A shroud closes the gap between the low base and the upper body of a cleaning robot. Datum: floor under the drive axle, forward is −y.

- Stands on the base cover at z = 234 and meets a tray at z = 284. It carries no weight.
- Four 3.5 mm thread-forming screws come down through the tray at (±70, −159) and (±100, 84), and reach z = 274.
- A lidar stands ahead of it at (0, −266), up to z = 278. It needs at least 240 degrees of free view.
- Inside, rising through the tray: steel uprights out to x = ±135, from y = −72 to 74; a 44 mm hose at (0, −137); cables beside the hose, out to x = ±84 at y = −125.
- At the rear, a battery hatch 256 mm wide passes through, up to z = 261.
- Indoor use, wiped clean. 1,500 a year.

The lidar decides the plan. I draw a wedge with its tip at y = −230 and its widest corners at (±179, −88). Seen from the lidar, those corners lie 45 degrees behind straight sideways, so about 270 degrees stay free, and the uprights still fit inside.

It is a visible shell with screw posts, so it is moulded in PC-ABS, 3 mm thick, open below. A top flange meets the tray. Its opening is 280 mm wide and pointed toward the front, which lets uprights, hose and cables through and leaves material for the screws.

Four posts hang 13 mm down from the upper face, with 2.9 mm holes for the thread-forming screws. The foot flares by 3 mm to cover its joint with the base. A notch in the rear wall, about 260 mm wide and up to z = 262, clears the hatch.

The model, in build123d:

```python
"""Waist."""

import math
from functools import cache
from build123d import *

def both(half):
    """The left half of an outline, completed by its mirror image."""
    return [*half, *[(-c[0], *c[1:]) for c in reversed(half) if c[0]]]


def pairs(spots):
    """Each spot on the left, and its twin on the right."""
    return [(s * p[0], *p[1:]) for s in SIDES for p in spots]


WALL = 3  # moulded covers
SEAM = 0.8  # between two covers
DRAFT = math.tan(math.radians(1))
THICK, THIN = 3, 2  # sheet of the frame and of brackets
PILOT = {2.9: 2.4, 3.5: 2.9, 4.8: 4}  # cored hole for each thread-forming screw
BOSS_D = {2.9: 5.6, 3.5: 6.6, 4.8: 8.4}
SEAL_GAP = 4
SIDES = (1, -1)  # left, right
X, Y, Z = Vector(1, 0, 0), Vector(0, 1, 0), Vector(0, 0, 1)
BASE_TOP = 234
TRAY_Z = 284
BASE_MOUTH = both([(0, -196, 20), (140, -100, 6), (140, 76, 6)])
HATCH_NECK = 128
WAIST = both([(0, -230, 25), (179, -88, 8), (178, 95, 14)])
WAIST_SCREWS = pairs([(70, -159), (100, 84)])
KEEL_Z = 40
BATTERY = (214, 148, 210)  # 25.6 V 40 Ah
PAD = 2
BATTERY_Z = KEEL_Z + THICK + PAD
BATTERY_TOP = BATTERY_Z + BATTERY[2]
HATCH_TOP = BATTERY_TOP + SEAL_GAP


def seat(at, way, x=None):
    """A plane at a point, with its normal along way."""
    way = Vector(way).normalized()
    return Plane(Vector(at), x_dir=x or (Y if abs(way.X) > 0.9 else X - way * way.X), z_dir=way)


def up(x, y, z):
    return seat((x, y, z), Z)


def level(z):
    return Plane.XY.offset(z)


def frontal(y):
    """The plane at y that faces forward; its coordinates are x and z."""
    return Plane.XZ.offset(-y)


def outline(corners, plane=Plane.XY, inset=0):
    """A closed wire through corners (u, v, radius), moved inward by inset."""
    pts = [Vector(c[0], c[1]) for c in corners]
    hand = math.copysign(1, sum(a.cross(b).Z for a, b in zip(pts, pts[1:] + pts[:1])))
    turns = []
    for k, c in enumerate(corners):
        a, b = (pts[k] - pts[k - 1]).normalized(), (pts[(k + 1) % len(pts)] - pts[k]).normalized()
        at = pts[k] + Z.cross(a + b) * (hand * inset / (1 + a.dot(b)))
        r = max(c[2] - inset * hand * math.copysign(1, a.cross(b).Z), 0.5) if len(c) > 2 and c[2] else 0
        half = math.acos(a.dot(b)) / 2
        turns.append((at - a * r * math.tan(half), at + (b - a).normalized() * r * (1 / math.cos(half) - 1), at + b * r * math.tan(half), r))
    edges = []
    for (start, middle, end, r), after in zip(turns, turns[1:] + turns[:1]):
        edges += [Edge.make_three_point_arc(start, middle, end)] if r else []
        edges += [Edge.make_line(end, after[0])] if (after[0] - end).length > 1e-6 else []
    return plane.from_local_coords(Wire(edges))


def ruled(*wires):
    """A solid ruled from wire to wire; its flat sides are true planes."""
    faces = Solid.make_loft(wires, ruled=True).faces()
    return Solid(Shell([Face(f.outer_wire()) if f.geom_type == GeomType.BSPLINE and f.is_planar else f for f in faces]))


def prism(corners, plane, depth, inset=0):
    return Solid.extrude(Face(outline(corners, plane, inset)), plane.z_dir * depth)


def tapered(corners, plane, *steps):
    """A body through steps (height over the plane, inset)."""
    return ruled(*[outline(corners, plane.offset(h), inset) for h, inset in steps])


def rod(plane, d, z0, z1, d1=None):
    """A cylinder or cone along the plane's normal."""
    if d1 is None:
        return Solid.make_cylinder(d / 2, z1 - z0, plane.offset(z0))
    return Solid.make_cone(d / 2, d1 / 2, z1 - z0, plane.offset(z0))


def boss(plane, d, length):
    """A drafted post whose tip lies on the plane and whose root lies along its normal."""
    return rod(plane, d, 0, length, d + 1.4 * DRAFT * length)


def put(*bodies):
    add(list(bodies))


def cut(*bodies):
    add(list(bodies), mode=Mode.SUBTRACT)


def drill(planes, d, depth, start=0):
    """Holes that go in against each plane's normal, from start over it."""
    cut(*[rod(p, d, -depth, start) for p in planes])


@cache
def waist_body(inset):
    return tapered(WAIST, level(0), (BASE_TOP - inset, inset * 0.6 - 3), (BASE_TOP + 4, inset), (TRAY_Z - inset, inset + 1))


def waist_mouth():
    return prism(both([(HATCH_NECK + 1.8, BASE_TOP - 4), (HATCH_NECK + 1, HATCH_TOP + THIN + SEAM)]), frontal(120), 40)


with BuildPart() as part:
    add(waist_body(0))
    cut(waist_body(WALL), prism(BASE_MOUTH, level(TRAY_Z - 5), 10), waist_mouth())
    put(*[boss(up(x, y, TRAY_Z - 13), BOSS_D[3.5], 11) for x, y in WAIST_SCREWS])
    drill([seat((x, y, TRAY_Z), Z) for x, y in WAIST_SCREWS], PILOT[3.5], 14)

result = part.part
```
